This is the axle of a toy quadcopter's rotor. It goes up through two bushes from below, and a plastic gear is then pressed on its top. Heights are from the lower bush's bottom face, in mm.

- Bushes: oil-filled bronze, 1.2 bore, flanges 2.8 across; the upper one's top face is at 11.2.
- Gear: rests at 11.2. Its bore is 1.16 up to 12.4, then 1.01, with a floor at 15.2.
- Wanted: 0.3 end float.
- Lift: 0.2 N upward, taken at the lower bush. Tooth side load: 0.33 N at the gear.
- Speed: up to 9,800 rpm, for about 100 flights of 8 minutes.
- 800,000 a year.

The pin must take lift at its lower end and still pass both bushes, so it has a head below and nothing larger than the shank above. The head is 2.1 mm across. On the bronze flange, inside which the bore's lead-in takes 1.4 mm, 0.2 N over 1.9 mm² is about 0.1 MPa, light for an oiled bush.

The shank is ground to 1.16 mm for 0.04 mm running play. Above it the pin steps down to 1.05 mm, so that a knurl there can grip the gear without scoring the bushes on its way up. From under the head to the tip it measures 15.5 mm: when the tip meets the gear's bore floor, the 0.3 mm end float is set without a gauge.

Stainless 304 wire, cold headed, forms head and step in one blow. Only the running surface needs grinding.

CAD program (CadQuery, mm):

```python
"""Rotor pin. Headed below, where it takes the lift; knurled where the gear is pressed on (the knurl isn't drawn).
The lower bush's bottom face, from which the brief counts heights, is at z = 18 here."""

import cadquery as cq

TUBE_Z = 18.4
END_FLOAT = 0.3
PIN_D, PIN_TOP, PIN_HEAD_D, PIN_HEAD_H = 1.16, 33.2, 2.1, 0.5        # ground 0.04 under the bushes' bore
KNURL_D, KNURL_Z = 1.05, 30.4         # stepped down, so that the knurl's crests pass the bushes
FLANGE_H = 0.4
PIN_Z = TUBE_Z - FLANGE_H - END_FLOAT


def turned(*profile):
    """A solid of revolution about z from its corners (radius, height)."""
    return cq.Workplane("XZ").polyline(profile).close().revolve(360, (0, 0), (0, 1))


def pin_profile(shank_d):
    """The rotor pin's corners (radius, height), with a shank of that diameter."""
    head, shank, knurl, foot = PIN_HEAD_D / 2, shank_d / 2, KNURL_D / 2, PIN_Z - PIN_HEAD_H
    return [(0, foot), (head - 0.2, foot), (head, foot + 0.2), (head, PIN_Z), (shank, PIN_Z), (shank, KNURL_Z - 0.2), (knurl, KNURL_Z),
            (knurl, PIN_TOP - 0.3), (knurl - 0.15, PIN_TOP), (0, PIN_TOP)]


result = turned(*pin_profile(PIN_D))
```
